Turned by a finger wheel, this part drives the focusing screw of a pair of opera glasses 7 mm along its axis without moving along it itself. Forward from the rear face of its bearing, which is 11.5 mm across with an 8 mm bore 20.8 mm long, the wheel's 7.7 mm press seat runs from 21.3 to 27.1 mm and ends at a web. The screw is 5 mm, two-start, left-hand and square-threaded with 3 mm lead, a 3.9 mm root and 0.8 mm grooves; a 6 mm washer on its front end must be stopped 5.8 mm ahead of the datum, and a plate fixed to its rear end 2.0 mm behind it. Misuse brings 0.3 N·m and about 300 N to either stop, and 20,000 greased parts are needed a year.

One turned piece can be journal, thread, thrust face and both stops. The stops fix its length: from 2.0 mm behind the bearing to the wheel's web is 29.1 mm.

The rear flange, 11.5 × 2.0 mm, takes thrust on its front face and stops the plate on its rear face. The journal is 7.95 mm. Its far end carries a straight knurl at 7.78 mm, 0.08 mm tight in the wheel, so that torque does not rely on a smooth fit.

The thread is only 5 mm long, which a small boring bar can reach. Its teeth share 300 N over about 24 mm², or 13 MPa. Ahead of it the bore opens to 6.3 mm, and the step stops the washer on a solid ring between 5.1 and 6 mm: 7.8 mm², 38 MPa. The wall around the washer's path is still 0.8 mm.

C360 brass runs well on a steel screw in grease and cuts cleanly. Little more than its flange's rim shows, so it is left bare.

CAD program (CadQuery, mm):

```python
"""Focus nut. Its knurl takes the wheel's torque. Its flange takes the thrust and stops the stroke inward; the step in its bore stops it outward.

z = 0 is the flange's rear face, 2.0 mm behind the rear face of the bearing, and z points forward."""

import math
import cadquery as cq

PLAY = 0.05  # off the shaft of the running fits and registers, before plating
GAP = 0.1  # play of keys, and between faces that are not to bear
EDGE = 0.3
LEAD_IN = 0.35
PLATE = 1.5  # half-hard strip
REAR_L = 10.3
COLLAR_L = 2.7
CUP_L = 9.4
FLANGE_D = 11.5
SLEEVE_FLANGE_L = 0.8
JOURNAL_D = 8
NUT_FLANGE_L = COLLAR_L + GAP - SLEEVE_FLANGE_L  # GAP proud of the eyepieces' guide collars on either side, so that the screw's plate meets the flange first and is not bent
NUT_BORE, NUT_THREAD_Z, NUT_THREAD_L, STOP_BORE = 5.3, 2.8, 5, 6.3
SCREW_D, LEAD, STARTS = 5, 3, 2  # two-start square thread, left-handed so that the outward stop tightens its screw
FLANK_H, GROOVE_W = 0.5, 0.8
WHEEL_L = 14.7
WHEEL_GAP = 0.3
RECESS_DEPTH = 1
WEB_T = 1
SEAT_D, SEAT_L, SEAT_GRIP = 7.7, 5.8, 0.08  # the nut's straight-knurled end is pressed into the wheel
TUBE_AT = CUP_L + PLATE
COLLAR_AT = TUBE_AT + GAP
REAR_BRIDGE_AT = COLLAR_AT + COLLAR_L
REAR_AT = REAR_BRIDGE_AT + PLATE
FRONT_BRIDGE_AT = REAR_AT + REAR_L
CONE_AT = FRONT_BRIDGE_AT + PLATE
WHEEL_AT = CONE_AT + WHEEL_GAP
CAP_AT = WHEEL_AT + WHEEL_L - RECESS_DEPTH
NUT_AT = REAR_BRIDGE_AT - SLEEVE_FLANGE_L - NUT_FLANGE_L
NUT_STEP = NUT_THREAD_Z + NUT_THREAD_L
NUT_L = CAP_AT - WEB_T - NUT_AT  # the wheel is pressed on until its web meets the nut
NUT_MINOR, KNURL_D, KNURL_Z = SCREW_D - 2 * FLANK_H, SEAT_D + SEAT_GRIP, NUT_L - SEAT_L
NUT_OUT = [(FLANGE_D, 0), (FLANGE_D, NUT_FLANGE_L), (JOURNAL_D - PLAY, NUT_FLANGE_L), (JOURNAL_D - PLAY, KNURL_Z - 2 * LEAD_IN), (KNURL_D, KNURL_Z - LEAD_IN),
           (KNURL_D, NUT_L - LEAD_IN), (KNURL_D - 2 * EDGE, NUT_L)]
NUT_IN = [(NUT_BORE, 0), (NUT_BORE, NUT_STEP), (STOP_BORE, NUT_STEP), (STOP_BORE, NUT_L)]
NUT_MAJOR = SCREW_D + 2 * PLAY


def thread_grooves(floor_d, depth, through_z, length):
    """Every turn of the focus thread's grooves from z = 0 to length; one of them passes +x at through_z."""
    helix = cq.Wire.makeHelix(LEAD, LEAD, floor_d / 2, lefthand=True)
    turn = (
        cq.Workplane("XZ")
        .center((floor_d + depth) / 2, 0)
        .rect(abs(depth), GROOVE_W)
        .sweep(helix, isFrenet=True)
    )
    pitch = LEAD / STARTS
    return [turn.translate((0, 0, through_z % pitch + k * pitch)) for k in range(-STARTS, math.ceil(length / pitch) + 1)]


ridge = (
    cq.Workplane("XY", origin=(0, 0, NUT_THREAD_Z))
    .circle(NUT_BORE / 2)
    .circle(NUT_MINOR / 2)
    .extrude(NUT_THREAD_L)
)
for groove in thread_grooves(NUT_MAJOR, -FLANK_H - GAP, NUT_STEP, NUT_STEP):
    ridge = ridge.cut(groove)

nut = (
    cq.Workplane("XZ")
    .polyline([(d / 2, z) for d, z in NUT_OUT + NUT_IN[::-1]])
    .close()
    .revolve(360, (0, 0, 0), (0, 1, 0))
    .faces("<Z")
    .edges(cq.selectors.RadiusNthSelector(-1))
    .fillet(EDGE)
    .union(ridge)
)

result = nut
```
